- A fan draws air down through a 47 mm opening in the lid of a drone's computer box. This part keeps a flat object, such as a case lid or a folder, from lying on the opening and sealing it.
- It stands on two threaded M3 spacers, 6 across and 15 high, 56.6 apart, one on each side of the opening.
- It should shade the opening as little as possible.
- Hand loads only; outdoors, dry; white like the box.
- One per aircraft, 60 a year.

A bar is enough here: whatever is laid on the box rests on it, at least 17 mm above the spacers' feet, and air still enters from the sides. A full roof would do the same but would put more sheet in the way of the air.

I cut it from 2 mm 6061, 68 mm long and 12 mm wide. That leaves about 3 mm round the spacers and 4 mm from each 3.4 mm hole to the bar's end. The corners are rounded to 3 mm because hands reach over the box. A 50 N push in the middle gives 50 × 56.6 / 4 = 708 N·mm on 8 mm³, or 88 MPa, well below the alloy's yield. Laser cutting, deburring and white paint finish it.

CAD program (CadQuery, mm):

```python
"""Lid bridge."""

import math
import cadquery as cq

M3_CLEAR = 3.4
BRIDGE = (68, 12, 2)
FAN_P = 40
FAN_R = FAN_P / math.sqrt(2)

radius = 3

result = (
    cq.Workplane("XY")
    .box(*BRIDGE, centered=(True, True, False))
    .edges("|Z")
    .fillet(radius)
    .faces(">Z")
    .workplane(origin=(0, 0, BRIDGE[2]))
    .pushPoints([(FAN_R, 0), (-FAN_R, 0)])
    .hole(M3_CLEAR)
)
```
